We need a weather cover for the satellite receiver on top of a small aircraft's rear deck; 300 a year. The receiver is a disc, 44 mm across and 9 mm high, taped to the middle of a level round seat 78 mm across. Satellite signals must get through from above.

The deck under it is 1.3 mm thick, with two 2.4 mm holes on the centre line, 25.5 mm ahead of and behind the receiver's middle. Tapping screws of 2.2 x 6.5 mm come up through them from below. The cover sits in a 17 m/s airstream, in sun and showers, and carries no other load.

Metal or carbon would shut out the satellites, so this is nylon, printed in powder. At 300 a year a mould isn't worth making for so small a cap.

It fills the seat, 78 mm across, and rises 14 mm, tapering to a small six-sided flat. The sloping sides keep it low in the airstream and still clear the receiver's upper edge. The top is 1.3 mm thick, which is plenty for wind alone.

The screws come from below, so the outside has no holes for rain. Each bites into a boss 7 mm high and 6 mm wide with a 1.7 mm pilot hole, 6 mm deep. After the 1.3 mm deck, 5.2 mm of the screw is left, and it doesn't bottom. The bosses run out into the sloping wall, which supports them, and their inner ends stop 0.5 mm short of the receiver.

CAD program (FreeCAD, mm):

```python
"""Receiver fairing."""

import math

import FreeCAD as App
import Part
from FreeCAD import Vector

SKIN = 1.3  # wall of printed covers
FAIRING_D = 80
FAIRING_H = 14
FAIRING_TOP = [(8, -21), (23, 0), (14, 18)]  # half of its flat top
FAIRING_SCREW = 25.5
PILOT_2 = 1.7


def outline(points, z, radius, inset=0):
    """A closed wire with rounded corners, moved inwards by inset."""
    points = [Vector(u, v, z) for u, v in points]
    corners = []
    for i, corner in enumerate(points):
        back = (points[i - 1] - corner).normalize()
        ahead = (points[(i + 1) % len(points)] - corner).normalize()
        half_angle = back.getAngle(ahead) / 2
        middle = (back + ahead).normalize()
        center = corner + middle * (radius / math.sin(half_angle))
        tangent = radius / math.tan(half_angle)
        scale = (radius - inset) / radius
        start = center + (corner + back * tangent - center) * scale
        end = center + (corner + ahead * tangent - center) * scale
        corners.append((start, center - middle * (radius - inset), end))

    edges = []
    for i, corner in enumerate(corners):
        following = corners[(i + 1) % len(corners)]
        edges.append(Part.LineSegment(corner[2], following[0]).toShape())
        edges.append(Part.Arc(*following).toShape())
    return Part.Wire(edges)


def both(half):
    """A symmetric outline from its half."""
    return [*half, *((-u, v) for u, v in reversed(half) if u)]


def cone(wall):
    base = Part.Wire([Part.makeCircle(FAIRING_D / 2 - 1 - 2 * wall)])
    top = outline(both(FAIRING_TOP), FAIRING_H - wall, 4, wall / 2)
    return Part.makeLoft([base, top], True)


fairing = cone(0).cut(cone(SKIN))

# screw bosses
boss_end = Part.Arc(
    Vector(-3, FAIRING_SCREW, 0),
    Vector(0, FAIRING_SCREW - 3, 0),
    Vector(3, FAIRING_SCREW, 0),
).toShape()
boss_sides = Part.makePolygon([
    Vector(3, FAIRING_SCREW, 0),
    Vector(3, FAIRING_D / 2, 0),
    Vector(-3, FAIRING_D / 2, 0),
    Vector(-3, FAIRING_SCREW, 0),
])
boss = Part.Face(Part.Wire([boss_end, *boss_sides.Edges])).extrude(Vector(0, 0, 7))
pilot = Part.makeCylinder(PILOT_2 / 2, 6, Vector(0, FAIRING_SCREW, 0))

inside = cone(SKIN / 2)
for angle in (0, 180):
    turned = boss.rotated(Vector(0, 0, 0), Vector(0, 0, 1), angle)
    fairing = fairing.fuse(turned.common(inside))
fairing = fairing.removeSplitter()
for angle in (0, 180):
    fairing = fairing.cut(pilot.rotated(Vector(0, 0, 0), Vector(0, 0, 1), angle))

result = fairing
Part.show(result)
```
